- Round ear for a robot head 85 mm across. It should glow, and it covers the place where the head's front and back shells meet.
- Datum: the ear axis, level through the head's centre. Distances are from that centre, in mm.
- Shells: outer radius 42.5, wall 1.5. They meet on a plane through the ear axis, and each has half of a 4.2 hole on it. Tongues on both reach 2.3 behind the rims of the jaw below and the crown above. The crown has the same outer radius, and its rim passes 12.7 from the ear axis.
- Round the hole is a flat 10 across at 42.2. Moulding stubs up to 0.5 high may stand on it.
- Light: a lamp on the rear face of a board inside the head. That face is 20 in front of the ear axis, and the board's edge is 28 from the middle plane. There is no lamp at the ear itself.
- The back shell must still come off for service.
- Two per robot, 4,000 a year.

With no lamp at the ear, the light has to be carried there. The ear is therefore clear, pale blue polycarbonate, moulded in one piece with its own light pipe.

The pipe is a peg 4 mm across that passes the shells' hole and ends 33 mm from the head's centre, 8 mm inside the wall. Its end is flat and polished, which keeps all the light that enters it. A 1.4 mm chamfer, which makes a cone of the tip to turn light from the lamp outward along the peg, would lose much of that light: what meets the middle of the cone's front is bent to about 61° from the peg's axis, strikes the peg's far side at 29° from square and passes out, as polycarbonate reflects it all only beyond 39°. How bright the ear gets has to be tried.

Outside is a disc 28 mm across and 1.32 mm thick, curved to the head, with 0.08 mm for glue. Under its middle a shallow recess 10.6 mm across has a flat floor at 42.8, which clears the tallest stub by 0.1 mm anywhere on the shells' flat. A floor curved with the disc, at radius 42.9, would touch such a stub more than 4 mm from the ear axis, by up to 0.09 mm at the flat's edge. The recess is hardly wider than the flat, as the disc is thinnest at the recess's edge, about 0.8 mm. The ear is glued to the front shell only; the back shell has just half the hole, so the peg lets it go backward, but not up. The crown comes off first: the disc laps over its rim by about 1.3 mm, so the crown's sides must be pressed in by about 0.35 mm to pass. Next the tongues must clear the jaw: both shells are lifted together by about 3 mm. Then the back shell's sides must be sprung inward by about 2 mm, or 2.5 mm with the tallest stub on it, to slide it out from under the disc.

CAD program (build123d, mm):

```python
"""Ear. Its peg is a light pipe, which leads light from a lamp inside the head out through the seam of the head."""

import math
from build123d import *

POST_DRAFT = 0.6
WALL = 1.5
SHUT = 3
GATE_ROOM = 0.5
HEAD_R = 42.5
EAR_R = 14
EAR_PEG = 4
EAR_FLAT = 12
TRIM = 1.4
GLUE = 0.08  # film under the glued trim
EAR_TIP = 33


def pin(at, d, z0, z1, draft=0.0):
    """A round post or hole along z, d across at z0 and widening toward z1."""
    place, long = Plane((*at, z0), z_dir=(0, 0, z1 - z0)), abs(z1 - z0)
    if not draft:
        return Solid.make_cylinder(d / 2, long, place)
    return Solid.make_cone(d / 2, d / 2 + long * math.tan(math.radians(draft)), long, place)


def ball(r):
    """Its poles and seam lie clear of the ear."""
    return Solid.make_sphere(r, Plane((0, 0, 0), x_dir=(0, 0, -1), z_dir=(0, 1, 0)))


def head_shell(inside=HEAD_R - WALL, outside=HEAD_R):
    return ball(outside).cut(ball(inside))


with BuildPart() as ear:
    add(head_shell(HEAD_R + GLUE, HEAD_R + TRIM) & pin((0, 0), 2 * EAR_R, 20, 50))
    add(pin((0, 0), EAR_FLAT - 1.4, HEAD_R + GATE_ROOM - 0.2, HEAD_R - 2, SHUT), mode=Mode.SUBTRACT)  # room for the moulding stubs on the two shells, with a flat floor like the flat on which they stand
    add(pin((0, 0), EAR_PEG, HEAD_R + 0.5, EAR_TIP, -POST_DRAFT))  # its flat end is polished, to let the light in

result = ear.part
```
